- One of two identical supports that hold a drone's pilot camera from either side. Datum: the camera's pivot axis, x forward, z up.
- Camera side: M2 threads on the pivot and at 6.4 mm radius, the latter at 225 degrees when the camera is level.
- The pilot sets the tilt by hand, from level to 40 degrees up. It must stop at both ends and hold against vibration.
- Two 3 mm plates lie above and below, with inner faces 25 mm apart and held by 25 mm standoffs.
- Each plate has a slot for this part, 13.15 x 2.2 mm, centred 5.5 mm behind the pivot.
- The support must not rattle between the plates.
- The camera weighs 6 g; outdoor use.
- 2,400 a year.

Flat sheet is enough for a 6 g camera. The slots are 2.2 mm wide, so I rout the cheek from 2 mm 6061-T6.

A 2.2 mm hole takes the pivot screw. The second screw runs in an arc slot at 6.4 mm radius, from 225 to 265 degrees. Its ends are the stops at level and 40 degrees, and tightening both screws clamps the camera anywhere between.

Tabs 13 mm long stand through both plates, with 0.15 mm of end play. Their tips are bevelled 0.5 mm to find the slots. The shoulders are 25.08 mm apart, 0.08 mm more than the standoffs, so the plates pinch the cheek when they are screwed down and it cannot rattle. A router leaves a radius in an inside corner, which would hold the shoulders off. Small round reliefs beside each tab prevent that.

The model, in FreeCAD:

```python
"""Camera cheek. Drawn flat about the camera's pivot: x forward, y up."""

import math

import FreeCAD as App
import Part
from FreeCAD import Vector

PLATE_T = 3
BAY = 25
M2_CLEAR = 2.2
CAMERA_X = 163.5
CAMERA_TILT = 40
CHEEK_T = 2
LOCK_R, LOCK_ANGLE = 6.4, 225
TAB_X = 158
TAB_L = 13
RELIEF_R = 0.8
CHEEK_PINCH = 0.08  # the cheeks' shoulders stand taller than the standoffs, so that the plates clamp them
CHEEK_X = (144, 169.5)


def both_sides(x, y):
    return [(x, -y), (x, y)]


def rounded(corners, radius=0):
    """A closed outline through corners (x, y) or (x, y, radius)."""
    points = [Vector(c[0], c[1], 0) for c in corners]
    bends = []
    for i, (c, p) in enumerate(zip(corners, points)):
        r = (*c, radius)[2]
        u = (points[i - 1] - p).normalize()
        v = (points[(i + 1) % len(points)] - p).normalize()
        angle = u.getAngle(v) / 2
        trim = r / math.tan(angle)
        middle = p + (u + v).normalize() * (r / math.sin(angle) - r)
        bends.append((r, p + u * trim, middle, p + v * trim))
    edges = []
    for i, (r, start, middle, end) in enumerate(bends):
        edges.append(Part.LineSegment(bends[i - 1][3], start).toShape())
        if r:
            edges.append(Part.Arc(start, middle, end).toShape())
    return Part.Face(Part.Wire(edges))


def flipped(corners, sx=1, sy=1):
    return [(sx * c[0], sy * c[1], *c[2:]) for c in corners]


def symmetric(half):
    """The whole of an outline whose upper half is given."""
    return half + flipped(half, sy=-1)[::-1]


def polar(radius, angle):
    return Vector(radius * math.cos(math.radians(angle)), radius * math.sin(math.radians(angle)), 0)


def arc_slot(radius, start, end, width):
    """A round-ended slot along an arc about the origin."""
    r, middle = width / 2, (start + end) / 2
    inner, outer = radius - r, radius + r
    arcs = [
        Part.Arc(polar(outer, start), polar(outer, middle), polar(outer, end)),
        Part.Arc(polar(outer, end), polar(radius, end) + polar(r, end + 90), polar(inner, end)),
        Part.Arc(polar(inner, end), polar(inner, middle), polar(inner, start)),
        Part.Arc(polar(inner, start), polar(radius, start) + polar(r, start - 90), polar(outer, start)),
    ]
    return Part.Face(Part.Wire([a.toShape() for a in arcs]))


back, front = (x - CAMERA_X for x in CHEEK_X)
t0, t1 = (TAB_X - CAMERA_X + way * TAB_L / 2 for way in (-1, 1))
edge, tip, lead, relief = (BAY + CHEEK_PINCH) / 2, BAY / 2 + PLATE_T, 0.5, 0.7 * RELIEF_R
tab = [(t1, edge), (t1, tip - lead), (t1 - lead, tip), (t0 + lead, tip), (t0, tip - lead), (t0, edge)]
half = [(front - 1, 5, 4), (front - 2.2, edge, 0.5), *tab, (back, edge, 1), (back + 5, 4, 5)]
cheek = rounded(symmetric(half)).extrude(Vector(0, 0, CHEEK_T))

# Reliefs let the shoulders sit down on the plates
for x, y in both_sides(t0 - relief, edge + relief) + both_sides(t1 + relief, edge + relief):
    cheek = cheek.cut(Part.makeCylinder(RELIEF_R, CHEEK_T + 2, Vector(x, y, -1)))

slot = arc_slot(LOCK_R, LOCK_ANGLE, LOCK_ANGLE + CAMERA_TILT, M2_CLEAR)
slot.translate(Vector(0, 0, -1))
cheek = cheek.cut(slot.extrude(Vector(0, 0, CHEEK_T + 2)))
cheek = cheek.cut(Part.makeCylinder(M2_CLEAR / 2, CHEEK_T + 2, Vector(0, 0, -1)))

result = cheek
Part.show(result)
```
